Both ends of a hardened 2 mm gear pin turn in bearings of this kind, 10,000 a year, set in aluminium walls. Each seat is a 3.00 mm bore, reamed to at least 1.3 mm behind the face on which the gears bear endwise, with a counterbore at least 4 mm across whose floor lies 0.3 mm behind that face. At stall the more heavily loaded end takes 175 N sideways, nearly at rest; unloaded, the pin turns at about 290 rpm, in grease.

A ball bearing for a 2 mm pin would not fit a 3 mm bore, and the pin turns slowly, so a plain bush is enough. Phosphor bronze runs well against hardened steel in grease. On about 1.2 mm of bearing length, 175 N presses with 175/(2 × 1.2) = 73 MPa, which occurs only in a stall.

The bush is 1.3 mm long and 3.02 mm across, so it holds by a light press. Its bore is reamed to 2.02 mm; pressing closes that a little, and the pin still turns freely.

A flange 3.9 mm across and 0.3 mm thick does two jobs. It stops the bush at the right depth when it is pressed in, and its face takes the end thrust of the gears, which would otherwise rub on aluminium. The inner end has a 0.1 mm chamfer to start it straight. All of this is turned from bar.

The part in FreeCAD (millimetres):

```python
"""Middle bush."""

import FreeCAD as App
import Part
from FreeCAD import Vector

MIDDLE_PIN_D = 2
BUSH_D, BUSH_LENGTH, BUSH_FLANGE_D, BUSH_FLANGE, BUSH_FLANGE_PLAY = 3, 1.3, 4, 0.3, 0.1
PIN_RUN = 0.02
PRESS = 0.02
LEAD_IN = 0.2
EDGE_BREAK = 0.1


def lead_in(x, y, z, d, way, size=LEAD_IN):
    """The chamfer at the mouth of a hole that runs up (way 1) or down (way -1) from z."""
    return Part.makeCone(d / 2 + size, d / 2, size, Vector(x, y, z), Vector(0, 0, way))


pin_d = MIDDLE_PIN_D

bush = Part.makeCylinder((BUSH_D + PRESS) / 2, BUSH_LENGTH, Vector(0, 0, -BUSH_LENGTH))
bottom = [e for e in bush.Edges if abs(e.CenterOfMass.z + BUSH_LENGTH) < 1e-6]
bush = bush.makeChamfer(EDGE_BREAK, bottom)
flange = Part.makeCylinder((BUSH_FLANGE_D - BUSH_FLANGE_PLAY) / 2, BUSH_FLANGE, Vector(0, 0, -BUSH_FLANGE))
bush = bush.fuse(flange).removeSplitter()
bush = bush.cut(Part.makeCylinder((pin_d + PIN_RUN) / 2, BUSH_LENGTH + 2, Vector(0, 0, -BUSH_LENGTH - 1)))
bush = bush.cut(lead_in(0, 0, 0, pin_d + PIN_RUN, -1, EDGE_BREAK))

result = bush
Part.show(result)
```
